Three hundred times a year, this panel closes the back of a bench instrument, holds its mains and data connectors and lets warm air out. Seen from behind, in mm right of centre and above the bench, it fits between cover sides at ±107.5, under a deck whose underside is at 118.5, with M3 screws from the cover at ±20/110.5 and, through each side, 9.5 ahead of its outer face at height 60; a floor tray stands inside it from height 10 to 28 (M3 threads at ±70/19.5), with side lips up to 37.4. The cover's back laps over the panel from the deck down to 95.5, 0.5 behind its outer face, and carries a gutter, so slots and connectors must stay below that. It takes a mains inlet at −70/74 (body 27×31, M3 screws 40 apart), a snap-in switch for a 13×19.2 opening in 1.5 mm sheet at −70/41, a 9-pin D-sub at 62/38 (body 19.2×10.8, screws 25 apart) and an M4 earth stud at −32/66.

The switch's latches settle the sheet at 1.5 mm. Steel of that thickness also takes pressed nuts for the cover and the inlet, and a pressed earth stud. The panel is laser-cut, folded and powder-coated. The earth stud, and a circle of 12 mm round it on the inner face, are masked and stay bare, so that the earth wires' lugs lie on steel and not on paint.

It is 214 mm wide, 0.5 mm clear of the cover on each side. Flanges 18 mm deep stiffen the sides and carry the threads for the cover's side screws. They begin at height 39, just above the tray's lips. At the top they end in lips 10 mm long that lean inward by 20°, so the cover slides on without catching.

The flat part runs down to height 10, outside the tray's rear flange. What runs down it therefore drips off below instead of entering.

Inlet and switch share one side, which keeps the mains wires short. Nine slots, 3 x 44 mm, fill the other side above the D-sub, at heights 50 to 94, where warm air gathers.

The part in CadQuery (millimetres):

```python
"""Rear panel. Inlet, switch, serial socket and air outlet.
z = 0 is the bench, x runs to the left as seen from behind, and the outer face lies at y = 280."""

import math
import cadquery as cq

SHEET, BEND_R = 1.5, 1.2
OUTER_R = BEND_R + SHEET
SEAM = 0.2  # keeps the flat part's edges clear of the bends
FIT = 0.5  # between the body and what it slides over: two powder coats and the scatter of the bends
WIDTH, DEPTH, DECK_Z = 218, 282, 120
FLOOR_Z = 10
FLANGE = 18
GUIDE_L, GUIDE_ANGLE = 10, 20  # lips that lean inward and lead the body's sides on
HALF = WIDTH / 2
TRAY_HALF = HALF - SHEET - FIT
PANEL_Y = DEPTH - SHEET - FIT
REAR = cq.Plane(origin=(0, PANEL_Y, 0), xDir=(-1, 0, 0), normal=(0, 1, 0))  # as seen from behind
M3_CLINCH = 4.2
M4_STUD = 4
CASE_CLEAR = 4  # for M3 screws across bends
LOW_SCREW_Z, HIGH_SCREW_Z = FLOOR_Z + 9.5, DECK_Z - 9.5
PANEL_SIDE_SCREW = (PANEL_Y - 9.5, 60)  # low, where the side springs in by the fit
PANEL_SCREWS = [(s * u, z) for u, z in ((70, LOW_SCREW_Z), (20, HIGH_SCREW_Z)) for s in (-1, 1)]  # none above inlet or vents
VENT_W, VENT_L, VENT_PITCH, VENT_COUNT = 3, 44, 7, 9
REAR_VENTS = (62, 72)
INLET_AT, INLET_CUT, INLET_SCREWS = (-70, 74), (27.5, 31.5), 40  # IEC 60320 C14 with fuse drawer
SWITCH_AT = (-70, 41)
SWITCH_CUT = (13, 19.2)
SERIAL_AT, SERIAL_CUT, SERIAL_SCREWS = (62, 38), (19.8, 11.4), 25  # D-sub 9
PANEL_EARTH = (-32, 66)


def folded(workplane, start, corner, end):
    """Section of a sheet with one bend, whose outer face runs counter-clockwise through the corners."""
    a, b, c = cq.Vector(*start), cq.Vector(*corner), cq.Vector(*end)
    m = cq.Vector(0, 0, 1).cross(b - a).normalized()
    n = cq.Vector(0, 0, 1).cross(c - b).normalized()
    middle = (m + n).normalized()
    centre = b + (m + n) * (OUTER_R / (1 + m.dot(n)))

    def on_bend(normal, radius):
        return (centre - normal * radius).toTuple()[:2]

    return (
        workplane.moveTo(*start)
        .lineTo(*on_bend(m, OUTER_R))
        .threePointArc(on_bend(middle, OUTER_R), on_bend(n, OUTER_R))
        .lineTo(*end)
        .lineTo(*(c + n * SHEET).toTuple()[:2])
        .lineTo(*on_bend(n, BEND_R))
        .threePointArc(on_bend(middle, BEND_R), on_bend(m, BEND_R))
        .lineTo(*(a + m * SHEET).toTuple()[:2])
        .close()
    )


def guide_lip(z):
    """Corners of a lip that leans inward from a side flange at height z."""
    lean = math.radians(GUIDE_ANGLE)
    return (TRAY_HALF, z), (TRAY_HALF - GUIDE_L * math.sin(lean), z + GUIDE_L * math.cos(lean))


top = DECK_Z - OUTER_R - SEAM
knee, lip = FLOOR_Z + FLANGE + GUIDE_L + 1, top - GUIDE_L

flange = folded(
    cq.Workplane("XY", origin=(0, 0, knee)),
    (TRAY_HALF, PANEL_Y - FLANGE), (TRAY_HALF, PANEL_Y), (0, PANEL_Y),
).extrude(lip - 2 - knee)
guide = folded(
    cq.Workplane("XZ", origin=(0, PANEL_Y - FLANGE, 0)),
    (TRAY_HALF, lip - 5), *guide_lip(lip),
).extrude(-(FLANGE - OUTER_R - SHEET))
side_screw = (
    cq.Workplane("YZ", origin=(TRAY_HALF, 0, 0))
    .moveTo(*PANEL_SIDE_SCREW)
    .circle(M3_CLINCH / 2)
    .extrude(-SHEET)
)
side = flange.union(guide).cut(side_screw)

panel = (
    cq.Workplane(REAR)
    .moveTo(0, FLOOR_Z)
    .rect(2 * (TRAY_HALF - OUTER_R - SEAM), top - FLOOR_Z, centered=(True, False))
    .extrude(-SHEET)
    .union(side)
    .union(side.mirror("YZ"))
)

case_screws = cq.Workplane(REAR).pushPoints(PANEL_SCREWS[:2]).circle(CASE_CLEAR / 2).extrude(-SHEET)
clinch_screws = cq.Workplane(REAR).pushPoints(PANEL_SCREWS[2:]).circle(M3_CLINCH / 2).extrude(-SHEET)
inlet = cq.Workplane(REAR).center(*INLET_AT).rect(*INLET_CUT).extrude(-SHEET).edges("|Y").fillet(2)
inlet_screws = (
    cq.Workplane(REAR)
    .center(*INLET_AT)
    .rarray(INLET_SCREWS, 1, 2, 1)
    .circle(M3_CLINCH / 2)
    .extrude(-SHEET)
)
switch = cq.Workplane(REAR).center(*SWITCH_AT).rect(*SWITCH_CUT).extrude(-SHEET)
serial = cq.Workplane(REAR).center(*SERIAL_AT).rect(*SERIAL_CUT).extrude(-SHEET).edges("|Y").fillet(2.5)
serial_screws = (
    cq.Workplane(REAR)
    .center(*SERIAL_AT)
    .rarray(SERIAL_SCREWS, 1, 2, 1)
    .circle(1.55)
    .extrude(-SHEET)
)
earth = cq.Workplane(REAR).center(*PANEL_EARTH).circle(M4_STUD / 2).extrude(-SHEET)
vents = (
    cq.Workplane(REAR)
    .center(*REAR_VENTS)
    .rarray(VENT_PITCH, 1, VENT_COUNT, 1)
    .slot2D(VENT_L, VENT_W, 90)
    .extrude(-SHEET)
)

result = (
    panel.cut(case_screws)
    .cut(clinch_screws)
    .cut(inlet)
    .cut(inlet_screws)
    .cut(switch)
    .cut(serial)
    .cut(serial_screws)
    .cut(earth)
    .cut(vents)
)
```
